This deck carries the battery and power gear of a mobile robot, over its rear suspension. It must come off for work below. Datum: robot centre, x forward, y left, in mm.

- It rests at one height on two rails, |y|=274 to 282, and four lugs with M6 threads at (−388,±298), (−215,±298).
- Battery: 13 kg, x=−384 to −220, |y| to 190; M5 clamps at (−399,±130), (−205,±130).
- M5, button bracket: (−400,−232), (−400,−268).
- M4, fuse: (−369,267), (−341,267). Contactors: (−305,225), (−305,279), (−255,225), (−255,279). Converter: (−320,−268), (−236,−268). Resistor: (−299,204), (−245,204). Cover posts: (−218.5,±218.5).
- A motor moves vertically in x=−205 to −145, |y| to 42.
- Suspension buffers strike the underside at (−301,±238).
- Room: x from −430, |y| to 320, corners rounded 40.
- Volume: 300 yearly.

Everything below and above lies flat, so the deck is a plain plate of laser-cut S235, powder coated. Four M6 screws into the lugs let it come off in one piece.

At 5 mm it takes M5 threads one diameter deep and M4 threads deeper still, so no nuts are needed underneath. The battery weighs 128 N. Even as a point load midway between the rails, it bends the narrowest section, 120 mm of plate, to 35 MPa.

Two windows of 85 × 145 mm under the battery save about 1 kg. They end at |y|=165, so the buffers at 238 strike solid plate.

The front edge lies at x=−195 to reach the clamps and lugs. In the middle it steps back to −215, which leaves the moving motor 10 mm behind and 12 mm at its rear corners.

CAD program (build123d, mm):

```python
"""Rear deck."""

import math
from build123d import *

ROOF_SCREW_R, ROOF_SCREW_ANGLES = 309, (35, 105, 135)
TAIL_STOP_Y = -250
BASE_Z = 25
BASE_T = 5
FLOOR_Z = BASE_Z + BASE_T
RAIL_Y = 274
RAIL_T = 8
RAIL_TOP = 142
RAIL_OUT = RAIL_Y + RAIL_T
REAR_DECK_X, REAR_DECK_Y, REAR_DECK_T, DECK_LUG_X = (-420, -195), 306, 5, (-388, -215)
REAR_DECK_TOP = RAIL_TOP + REAR_DECK_T
LUG_HOLE = 16
CONVERTER_AT, CONVERTER = (-278, -268), (70, 56, 28)
PRECHARGE_AT, PRECHARGE = (-272, 204), (40, 22, 16)
TAIL_STOP_X = -418
PORT_X = -400
TAIL_FOOT_SCREWS = ((-18, -18), (-18, 18))
BATTERY_X = -302
BATTERY = (164, 380, 128)
STRAP_Y = 130
STRAP_SCREW_X = BATTERY[0] / 2 + 15
POWER_Y = 252
FUSE_X = -355
CONTACTOR_X = (-305, -255)
FUSE_SCREWS = ((-14, 15), (14, 15))
CONTACTOR_SCREWS = ((0, -27), (0, 27))
CUT = Mode.SUBTRACT


def sin(angle):
    return math.sin(math.radians(angle))


def cos(angle):
    return math.cos(math.radians(angle))


def corners(length, width, centre=(0, 0)):
    return [(centre[0] + i * length / 2, centre[1] + j * width / 2) for i in (1, -1) for j in (1, -1)]


def shifted(points, centre):
    return [(centre[0] + x, centre[1] + y) for x, y in points]


def both_sides(*points):
    return [(x, side * y) for x, y in points for side in (1, -1)]


def ears(size, centre=(0, 0)):
    return shifted([(side * (size[0] / 2 + 7), 0) for side in (-1, 1)], centre)


def outline(points):
    """A face from corners (u, v) or (u, v, radius)."""
    plain = [p[:2] for p in points]
    if sum(a[0] * b[1] - a[1] * b[0] for a, b in zip(plain, plain[1:] + plain[:1])) < 0:
        plain.reverse()
    with BuildSketch() as sketch:
        Polygon(*plain, align=None)
        for u, v, radius in (p for p in points if len(p) > 2):
            fillet(sketch.vertices().sort_by_distance((u, v, 0))[0], radius)
    return sketch.face()


def rod(d, start, end, at=((0, 0),), axis="Z", mode=Mode.ADD):
    """Cylinders along an axis; "at" gives the other two coordinates in the order x, y, z."""
    mid = (start + end) / 2
    spots = [{"X": (mid, u, v), "Y": (u, mid, v), "Z": (u, v, mid)}[axis] for u, v in at]
    with Locations(*spots):
        Cylinder(d / 2, abs(end - start), rotation={"X": (0, 90, 0), "Y": (90, 0, 0), "Z": (0, 0, 0)}[axis], mode=mode)


def bore(d, start, end, at=((0, 0),), axis="Z"):
    rod(d, start, end, at, axis, CUT)


def block(xs, ys, zs, radius=0, axis=Axis.Z, mode=Mode.ADD):
    spans = [sorted(span) for span in (xs, ys, zs)]
    solid = Solid.make_box(*(b - a for a, b in spans), Plane(tuple(a for a, b in spans)))
    add(solid.fillet(radius, solid.edges().filter_by(axis)) if radius else solid, mode=mode)


ROOF_SCREWS = both_sides(*[(ROOF_SCREW_R * cos(a), ROOF_SCREW_R * sin(a)) for a in ROOF_SCREW_ANGLES])
TAIL_BRACKETS = [Location(at, (0, 0, 180)) for at in ((PORT_X, 0, FLOOR_Z), (TAIL_STOP_X, TAIL_STOP_Y, REAR_DECK_TOP))]
TAIL_FEET = [tuple((at * Pos(*p)).position)[:2] for at in TAIL_BRACKETS for p in TAIL_FOOT_SCREWS]
DECK_SCREWS = both_sides(*[(x, RAIL_OUT + LUG_HOLE) for x in DECK_LUG_X])
STRAP_SCREWS = corners(2 * STRAP_SCREW_X, 2 * STRAP_Y, (BATTERY_X, 0))
POWER_SCREWS = shifted(FUSE_SCREWS, (FUSE_X, POWER_Y)) + [p for x in CONTACTOR_X for p in shifted(CONTACTOR_SCREWS, (x, POWER_Y))] + ears(CONVERTER, CONVERTER_AT) + ears(PRECHARGE, PRECHARGE_AT)

back, front = REAR_DECK_X
half = [(back, REAR_DECK_Y, 20), (front, REAR_DECK_Y, 8), (front, 62, 5), (front - 20, 50, 5)]
with BuildPart() as deck:
    extrude(outline(half + [(x, -y, r) for x, y, r in half[::-1]]), REAR_DECK_T)
    for side in (1, -1):
        block((-365, -280), (side * 20, side * 165), (0, REAR_DECK_T), 15, mode=CUT)
    bore(6.6, 0, REAR_DECK_T, DECK_SCREWS)
    bore(5, 0, REAR_DECK_T, STRAP_SCREWS + TAIL_FEET[2:])
    bore(4, 0, REAR_DECK_T, POWER_SCREWS + ROOF_SCREWS[4:])

result = deck.part
```
